This shaft charges a breaker's closing spring at up to 85 N·m and is then flung round by it, 1,500 being built a year. From the breaker's mid-plane, x = 0, the shaft runs in a 12 mm wide ball bearing from x −52 outward and a 15 mm wide one-way bearing from x 52, both of 25 mm bore, and carries a crank (bore 25, x −82 to −64, cross hole 6 at −76), a cam (bore 28, x 8 to 31, hole 6 at 14), a small cam (bore 25, x 67 to 93.5, hole 4 at 78), a free-running bush (bore 25, x 116 to 146) and a flywheel (bore 25, x 146 to 172, hole 6 at 166). The spring loads the crank pin at x −113 with 2,310 N when in line with the crank's arm; the crank's hole is square to that arm and 169.6° round from the others, and the shaft enters from the right through 30 mm holes.

The spring's push bends the shaft at the left bearing: 2,310 N × 55 mm = 127 N·m, which makes 83 MPa at 25 mm diameter. C45 carries that without hardening.

The shaft is thickest in the middle, 27.96 mm between x −52 and 52. That fits the cam, gives each bearing a shoulder and still passes the 30 mm holes. Both ends are 24.96 mm, so the bearings slide over them freely. Only their seats are tight: 25.01 mm for the ball bearing, 25.02 mm for the one-way bearing, which must not slip.

Four cross holes pin the hubs, each 0.02 mm under its pin's size. The crank's lies along the neutral axis when the spring pushes hardest, so it costs little strength. A circlip groove at x 115 keeps the free-running bush from wandering left.

The shaft is turned, cross-drilled and reamed in one jig so that the angles agree and the pins grip, and ground.

CAD program (OpenSCAD, mm):

```openscad
// Charging shaft, drawn along z, which is the brief's x. Thickest under the cam, with a shoulder for each bearing; only the two seats are tight, and the bearings slide over both ends.

$fn = 96;

function heading(a, b) = atan2(b[1] - a[1], b[0] - a[0]);

PARTITION_X = 44;
PARTITION_T = 5;
CHEEK_X = PARTITION_X + PARTITION_T;
BEARING_BORE = 25;
BEARING_W = 12;
BEARING_SEAT = 25.01;
DOWEL_GRIP = 0.02;
CIRCLIP_GROOVE = 23.9;  // DIN 471
CIRCLIP_T = 1.2;
BOSS_SHOULDER = 3;
LEVER_T = 12;
PLAY = 0.2;
CHARGE = [66, 360];
CLOSING_ANCHOR = [21, 116];
CAM_X = 26;
CAM_HUB_PIN = 12;
CAM_BORE = 28;
HUB_BORE = BEARING_BORE;
HUB_FIT = 0.04;
FLYWHEEL_X = 152;
FLYWHEEL_T = 12;
FLYWHEEL_HUB_L = 20;
FLYWHEEL_PIN = 14;
CRANK_X = -82;
CRANK_ANGLE = heading(CLOSING_ANCHOR, CHARGE);
BEARING_OUT = CHEEK_X + BOSS_SHOULDER + BEARING_W;
CLUTCH_W = 15;
CLUTCH_SEAT = 25.02;
CLUTCH_OUT = CHEEK_X + BOSS_SHOULDER + CLUTCH_W;
RATCHET_FACE = FLYWHEEL_X - FLYWHEEL_T / 2 - PLAY;
WHEEL_HUB_L = 30;
FLAG_CAM_PIN_X = 78;
CHARGING_PINS = [
    [6, CAM_X - CAM_HUB_PIN, 0],
    [6, CRANK_X + LEVER_T / 2, CRANK_ANGLE + 90],
    [6, FLYWHEEL_X + FLYWHEEL_PIN, 0],
    [4, FLAG_CAM_PIN_X, 0]
];

// A hole through the z axis.
module cross_hole(d, z, angle, reach = 40) {
    translate([0, 0, z])
        rotate([0, 90, angle])
            cylinder(d = d, h = 2 * reach, center = true);
}

// A round rod from z0 to z1, chamfered at both ends.
module rod(d, z0, z1, edge = 0.5) {
    rotate_extrude()
        polygon([
            [0, z0], [d / 2 - edge, z0], [d / 2, z0 + edge],
            [d / 2, z1 - edge], [d / 2 - edge, z1], [0, z1]
        ]);
}

shoulder = CHEEK_X + BOSS_SHOULDER;
end = FLYWHEEL_X + FLYWHEEL_HUB_L;
clip = RATCHET_FACE - WHEEL_HUB_L - PLAY;

module shaft() {
    difference() {
        union() {
            rod(HUB_BORE - HUB_FIT, CRANK_X, end, 1);
            translate([0, 0, -BEARING_OUT])
                cylinder(d = BEARING_SEAT, h = BEARING_OUT);
            cylinder(d = CLUTCH_SEAT, h = CLUTCH_OUT);
            rod(CAM_BORE - HUB_FIT, -shoulder, shoulder);
        }

        // Circlip groove
        rotate_extrude()
            translate([CIRCLIP_GROOVE / 2, clip - CIRCLIP_T - 0.1])
                square([13 - CIRCLIP_GROOVE / 2, CIRCLIP_T + 0.1]);

        for (pin = CHARGING_PINS)
            cross_hole(pin[0] - DOWEL_GRIP, pin[1], pin[2]);
    }
}

shaft();
```
